- One of three planet gears in the reducer of a walking aid. The wearer carries it at the hip, so grams count.
- It meshes with a sun of 15 teeth (profile shift +0.2) and a fixed ring of 105 (shift -0.2), both module 0.5 and 20 degrees. Its axis lies 15 mm from theirs.
- Heights from the top of the lower thrust shim: upper shim at 7.1 mm, ring teeth from -0.1 to 6.4, sun teeth from 0.3 to 10.4. The shims are 10 mm across and lie on flat carrier faces.
- A hardened bearing sleeve, 9.02 mm outside and 7 mm long, is pressed into it.
- Peak load is 187 N at each mesh, in both directions. It turns at up to 390 rpm on its pin, in grease.
- 4,800 a year.

The neighbours settle the tooth count: (105 - 15) / 2 = 45, with a shift of -0.2 to balance the sun's. The teeth are 6 mm wide, so the peak is 187 / (6 x 0.5) = 62 MPa before the tooth form is counted.

The hub is 7 mm long and 11 mm across, and stands 0.5 mm proud at both ends. So hub and sleeve run on the shims, and the teeth stay clear of the carrier. The bore is 9 mm, which grips the sleeve by 0.02 mm.

Eight 3.7 mm holes take out about 4 g, and leave 1.2 mm of rim under the tooth roots.

The blank is turned, drilled and hobbed in 16MnCr5, then case-hardened and ground. The case is only 0.1 mm deep: teeth this small would go brittle if hardened through. The pressed-in sleeve takes the bearing's load, so the thin case doesn't have to.

CAD program (FreeCAD, mm):

```python
"""Planet."""

import FreeCAD as App
import Part
from FreeCAD import Vector
from math import acos, cos, degrees, pi, radians, sin, tan

MODULE, PRESSURE, BACKLASH = 0.5, 20, 0.05
PLANET_TEETH = 45
SHIFT = 0.2
PLANET_HUB_L, PLANET_FACE, PLANET_HUB_D = 7, 6, 11
PLANET_BORE = 9
PLANET_HOLE_R, PLANET_HOLE_D, PLANET_HOLE_COUNT = 7.5, 3.7, 8


def polar(r, angle):
    return r * cos(radians(angle)), r * sin(radians(angle))


def tooth_flank(teeth, shift, thinner, inner, outer, steps):
    """Radius and half angle along an involute flank."""
    pitch, a = MODULE * teeth / 2, radians(PRESSURE)
    base, involute = pitch * cos(a), lambda angle: tan(angle) - angle
    half = (MODULE * (pi / 2 + 2 * shift * tan(a)) - thinner) / (2 * pitch) + involute(a)
    first = max(inner, base)
    radii = [first + (outer - first) * k / steps for k in range(steps + 1)]
    flank = [(r, degrees(half - involute(acos(min(1, base / r))))) for r in radii]
    return [(inner, flank[0][1])] * (inner < base) + flank


def gear_radii(teeth, shift, below, above):
    return MODULE * (teeth / 2 + shift - below), MODULE * (teeth / 2 + shift + above)


def toothed(teeth, flank, z):
    """A wheel with a tooth on +x."""
    edges = []
    for k in range(teeth):
        mid = 360 * k / teeth
        rise, fall = ([Vector(*polar(r, mid + way * half), z) for r, half in flank] for way in (-1, 1))
        following = Vector(*polar(flank[0][0], mid + 360 / teeth - flank[0][1]), z)
        edges += [
            Part.LineSegment(rise[0], rise[1]).toShape(),
            Part.Arc(rise[1], rise[2], rise[3]).toShape(),
            Part.LineSegment(rise[3], fall[3]).toShape(),
            Part.Arc(fall[3], fall[2], fall[1]).toShape(),
            Part.LineSegment(fall[1], fall[0]).toShape(),
            Part.LineSegment(fall[0], following).toShape(),
        ]
    return Part.Face(Part.Wire(edges))


PLANET_ROOT, PLANET_TIP = gear_radii(PLANET_TEETH, -SHIFT, 1.25, 1)
PLANET_STEP = (PLANET_HUB_L - PLANET_FACE) / 2
PLANET_HOLES = [polar(PLANET_HOLE_R, 360 * k / PLANET_HOLE_COUNT) for k in range(PLANET_HOLE_COUNT)]

flank = tooth_flank(PLANET_TEETH, -SHIFT, BACKLASH, PLANET_ROOT, PLANET_TIP, 2)
planet = toothed(PLANET_TEETH, flank, PLANET_STEP).extrude(Vector(0, 0, PLANET_FACE))
planet = planet.fuse(Part.makeCylinder(PLANET_HUB_D / 2, PLANET_HUB_L)).removeSplitter()
planet = planet.cut(Part.makeCylinder(PLANET_BORE / 2, PLANET_HUB_L))
for x, y in PLANET_HOLES:
    planet = planet.cut(Part.makeCylinder(PLANET_HOLE_D / 2, PLANET_HUB_L, Vector(x, y, 0)))

result = planet
Part.show(result)
```
